- Drives the rotor gear of a toy quadcopter from a small brushed motor.
- Datum: the free end of the motor's shaft, which is 1 mm thick with a knurled tip.
- Mating gear: acetal, 63 teeth, module 0.3, 20 degrees, profile shift -0.35, on an axis 10.95 mm away. Its teeth lie 0.8 to 3.0 mm below the datum.
- Ratio 6.3 to 1.
- Room along the shaft: from 4 mm below the datum, where the motor's holder begins, to 3 mm above it.
- Torque 0.7 mN m in hover and 1.4 mN m at the current limit; up to 50,000 rpm.
- Pressed on by hand press, without a gauge for height.
- 400,000 a year.

The ratio fixes ten teeth. So few would be deeply undercut, so the profile is shifted by +0.35. That thickens the roots, and with the gear's -0.35 it keeps the centres at 10.95 mm.

PA6 runs well against acetal, and moulding gives finished teeth at this number. At the current limit the tooth force is 1.4 / 1.5 = 0.93 N.

The bore is 0.96 mm on a 1 mm shaft and leaves 0.75 mm of plastic below the tooth roots. A wider mouth leads the shaft in. The bore is blind, 3.6 mm deep in a length of 4.3 mm, so the worker presses until the shaft meets the floor and the height is right without a gauge.

The teeth run the full length. They pass the gear's face by 0.6 mm below and 1.5 mm above, which takes up end play.

The model, in OpenSCAD:

```openscad
/*
Pinion. Pressed on until the motor's shaft meets the floor of its bore.
Here z = 0 is the pinion's open lower end, 3.6 mm below the free end of the shaft.
*/

$fn = 96;
eps = 0.01;

LEAD_IN = 0.3;
MODULE = 0.3;
PINION_TEETH = 10;
SHIFT = 0.35;
PINION_BACKLASH = 0.02;
MOTOR_NOSE = 5;
MOTOR_Z = -1.2;
PINION_Z = 0.2;
PINION_L = 4.3;
PINION_BORE = 0.96;


// A round hole, d across at z0, that narrows upward to z1 by the draft and opens through the face at z0.
module pin(d, z0, z1, draft = 0) {
    translate([0, 0, z0 - eps])
        cylinder(h = z1 - z0 + eps,
                 r1 = d / 2 + eps * tan(draft),
                 r2 = d / 2 - (z1 - z0) * tan(draft));
}


// Points on the arc from a through b to c.
function arc(a, b, c, steps = 12) =
    let (
        u = b - a,
        v = c - a,
        m = [v.y * (u * u) - u.y * (v * v), u.x * (v * v) - v.x * (u * u)] / (2 * cross(u, v)),
        sweep = atan2(cross(-m, v - m), -m * (v - m))
    )
    [for (i = [0 : steps])
        let (t = sweep * i / steps)
        a + m - [m.x * cos(t) - m.y * sin(t), m.x * sin(t) + m.y * cos(t)]];


function involute(a) = tan(a) - a * PI / 180;


// Involute outline, 20 degrees, with a tooth on +x.
module teeth(count, shift, backlash) {
    pressure = 20;
    pitch = MODULE * count / 2;
    base = pitch * cos(pressure);
    tip = pitch + MODULE * (1 + shift);
    root = pitch - MODULE * (1.25 - shift);
    start = max(base, root);
    middle = (start + tip) / 2;

    // Half the angle that a tooth takes up at radius r.
    function half(r) = 180 / PI * (
        (MODULE * (PI / 2 + 2 * shift * tan(pressure)) - backlash) / (2 * pitch)
        + involute(pressure) - involute(acos(min(base / r, 1))));

    function at(r, side, k) =
        let (a = 360 * k / count + side * half(r))
        r * [cos(a), sin(a)];

    polygon([for (k = [0 : count - 1]) each concat(
        start > root ? [at(root, -1, k)] : [],
        arc(at(start, -1, k), at(middle, -1, k), at(tip, -1, k)),
        arc(at(tip, 1, k), at(middle, 1, k), at(start, 1, k)),
        start > root ? [at(root, 1, k)] : []
    )]);
}


difference() {
    linear_extrude(height = PINION_L)
        teeth(PINION_TEETH, SHIFT, PINION_BACKLASH);
    pin(PINION_BORE, 0, MOTOR_Z + MOTOR_NOSE - PINION_Z);
    pin(PINION_BORE + LEAD_IN, 0, 0.5, 25);
}
```
